- Four of these guide the floating dust hood of a floor grinder, 1,600 a year in all.
- Each stands on the hood's steel frame, 4 mm thick with a 12 mm hole, and slides in a plastic bush fixed in the machine's head.
- Heights from the frame's top face, with the hood fully up: the bush begins at 46 mm and its flange ends at 69 mm. Its bore is 18 mm.
- The hood must be able to sink 21 mm, then hang from a 24 mm washer on the bush's flange. It must also tilt by 2 degrees without jamming.
- An M8 screw with a washer is to hold each end.
- The hood weighs 9 kg. With the machine tipped back 70 degrees its weight lies across the posts, in the worst case on one.
- Grinding dust and water mist.

Tilt without jamming decides the diameter. In a bush 23 mm long, 1 mm of play allows about 2.5 degrees, so the post is 17 mm in the 18 mm bore. That is a size of bright bar, and its drawn surface slides well enough in plastic. I saw it to length and leave the outside as it is, apart from zinc.

Above the frame it is 69 + 21 = 90 mm long, so the washer on top meets the flange after exactly 21 mm. At the lower end a pilot of 11.8 mm places it in the frame's hole. The pilot is 3.5 mm long, shorter than the frame is thick, so the screw clamps the frame and not the pilot. Both ends are tapped M8, 18 mm deep.

Tipped back, one post may carry 83 N at 67 mm below the bush: 5.6 N m, or 12 MPa. Mild steel is ample.

CAD program (build123d, mm):

```python
"""Hood post. Its pilot places it in the frame, whose top face lies at z = 244. It has 1 mm of play in a short bush, so that the hood can tilt by 2 degrees without cocking"""

import math
from build123d import *

THREAD = {3: (0.5, 2.5), 4: (0.7, 3.3), 5: (0.8, 4.2), 6: (1, 5), 8: (1.25, 6.8), 10: (1.5, 8.5), 12: (1.75, 10.2), 16: (2, 14), 20: (1.5, 18.5), 22: (1.5, 20.5), 24: (1.5, 22.5), 32: (1.5, 30.5)}  # pitch, tap drill
EASY = 0.1
LEAD_IN = 0.5


def steps(z, *rounds):
    """Radius and height along a stepped round, from z through each (diameter, height at which it ends)."""
    points = []
    for d, to in rounds:
        points, z = points + [(d / 2, z), (d / 2, to)], to
    return points


def half_section(outside, inside=None, edge=LEAD_IN):
    """The half section of a turned piece, with a chamfer on each outer corner."""
    points = outside + (inside or [(0, outside[0][1]), (0, outside[-1][1])])[::-1]
    out = []
    for a, b, c in zip(points[-1:] + points, points, points[1:] + points[:1]):
        back, on = Vector(a) - Vector(b), Vector(c) - Vector(b)
        sharp = edge and b[0] > 0 and on.cross(back).Z > 0.9 * on.length * back.length and min(back.length, on.length) > 1.9 * edge
        out += [tuple(Vector(b) + v.normalized() * edge)[:2] for v in (back, on)] if sharp else [b]
    return out


PLATE_Z = 290
PLATE_T = 20
PLATE_TOP = PLATE_Z + PLATE_T
CASE_Z = 240
HOOD_FLOAT, HOOD_POST_D, HOOD_POST_THREAD, HOOD_PILOT = 21, 17, 18, 12  # it can sink 3 further than the floor lies under new tools
HOOD_BUSH = (18, 24, 20, 30, 3)
HOOD_FRAME_T = 4
HOOD_POST_Z = (CASE_Z + 0.5, PLATE_TOP + HOOD_BUSH[4] + HOOD_FLOAT)
HOOD_POST = half_section(steps(HOOD_POST_Z[0], (HOOD_PILOT - 2 * EASY, CASE_Z + HOOD_FRAME_T), (HOOD_POST_D, HOOD_POST_Z[1])))


def rounded(points):
    """A face through corners (x, y) or (x, y, radius)."""
    ends = []
    for a, b, c in zip(points[-1:] + points, points, points[1:] + points[:1]):
        at, r = Vector(b[:2]), b[2] if len(b) > 2 else 0
        back, on = (Vector(a[:2]) - at).normalized(), (Vector(c[:2]) - at).normalized()
        half = math.acos(back.dot(on)) / 2
        ends.append((at + back * r / math.tan(half), at + (back + on).normalized() * r * (1 / math.sin(half) - 1), at + on * r / math.tan(half)) if r else (at,))
    edges = []
    for here, following in zip(ends, ends[1:] + ends[:1]):
        edges += [Edge.make_three_point_arc(*here)] if len(here) > 1 else []
        edges.append(Edge.make_line(here[-1], following[0]))
    face = Face(Wire(edges))
    return face if face.normal_at().Z > 0 else -face


def revolved(section):
    """Turns a half section about z."""
    revolve(Plane.XZ * rounded(list(section)), Axis.Z)


def round_bar(d, z0, z1, at=((0, 0),), mode=Mode.ADD):
    with Locations(*[(x, y, (z0 + z1) / 2) for x, y in at]):
        Cylinder(d / 2, abs(z1 - z0), mode=mode)


def holes(at, d, z0, z1):
    round_bar(d, z0, z1, at, Mode.SUBTRACT)


def cones(at, d0, z0, d1, z1, mode=Mode.ADD):
    (z0, d0), (z1, d1) = sorted([(z0, d0), (z1, d1)])
    with Locations(*[(x, y, (z0 + z1) / 2) for x, y in at]):
        Cone(d0 / 2, d1 / 2, z1 - z0, mode=mode)


def drilled(at, d, mouth, floor):
    """Blind holes that end in the drill's point."""
    holes(at, d, mouth, floor)
    cones(at, d, floor, 0, floor + math.copysign(0.3 * d, floor - mouth), Mode.SUBTRACT)


def tapped(at, d, mouth, floor):
    """Blind threads, drilled two pitches deeper."""
    holes(at, d, mouth, floor)
    drilled(at, THREAD[d][1], floor, floor + math.copysign(2 * THREAD[d][0], floor - mouth))


with BuildPart() as post:
    revolved(HOOD_POST)
    for end, way in zip(HOOD_POST_Z, (1, -1)):
        tapped([(0, 0)], 8, end, end + HOOD_POST_THREAD * way)

result = post.part
```
